Each side of a prosthetic knee's pivot needs a cover: two a leg, 500 a year, and one shape should serve both sides.

The datum is the frame's outer face, on the pivot's axis. The frame has a round boss there, 34 mm across, with a 17 mm bearing bore and, 13.7 mm above and below the axis, two M2 holes tapped 5.5 mm deep. The shaft's end lies 0.7 mm below the face. On the outer side of this left leg it carries a magnet, which an angle sensor must read from in front. The sensor is a round board, 20 mm across and 1 thick, potted into this part about 3 mm from the magnet. Its 1.8 mm lead leaves toward the front and down, 40 degrees from vertical.

An outer cover leaves 6 mm of room above the face at the axis, but only 4.6 at the boss's rear edge. There is no load beyond handling, but water and dirt reach the part. It must come off with a small key for service.

Nylon doesn't disturb the magnet's field, and printing in PA12 needs no mould for 500 small caps a year.

The cap is a 34 mm disc, flush with the boss, and 4.3 mm high, so it stays under the outer cover, with 0.5 mm to spare toward the rear. A 20.6 mm pocket, 3.1 deep, takes the board against a 1.2 mm roof. The board's face then lies 2.1 mm above the frame and 2.8 from the magnet.

A notch 3 mm wide and 2.4 high lets the lead out and is filled with potting. The cap without a sensor has it too, so there is only one part to stock. Left open there, the notch would be a 3 by 2.4 mm way in for dirt to the bearing, so it is filled with potting as well. The potting is struck off flush and cures before the cap goes on, so the cap seats flat and still comes off.

Two countersunk M2 screws, 13.7 mm above and below the axis, fit between pocket and rim. The outer edge has a 0.8 mm chamfer.

CAD program (CadQuery, mm):

```python
"""Pivot cap."""

import cadquery as cq

SIDES = (1, -1)
CAP_D, CAP_T, CAP_ROOF, CAP_SCREW_R, CAP_NOTCH_ANGLE = 34, 4.3, 1.2, 13.7, 40
ANGLE_BOARD_D = 20

cap = (
    cq.Workplane("XY")
    .circle(CAP_D / 2)
    .extrude(CAP_T)
    .faces(">Z")
    .edges()
    .chamfer(0.8)
    .faces("<Z")
    .workplane(origin=(0, 0, 0))
    .hole(ANGLE_BOARD_D + 0.6, CAP_T - CAP_ROOF)
)

# the lead is potted in this notch; without a lead, potting fills it all the same
notch = (
    cq.Workplane("XY")
    .box(3, CAP_D, CAP_T - CAP_ROOF - 0.7, centered=(True, False, False))
    .translate((0, -CAP_D, 0))
    .rotate((0, 0, 0), (0, 0, 1), -CAP_NOTCH_ANGLE)
)

result = (
    cap.cut(notch)
    .faces(">Z")
    .workplane(origin=(0, 0, CAP_T))
    .pushPoints([(0, s * CAP_SCREW_R) for s in SIDES])
    .cskHole(2.4, 4.48, 90)
)
```
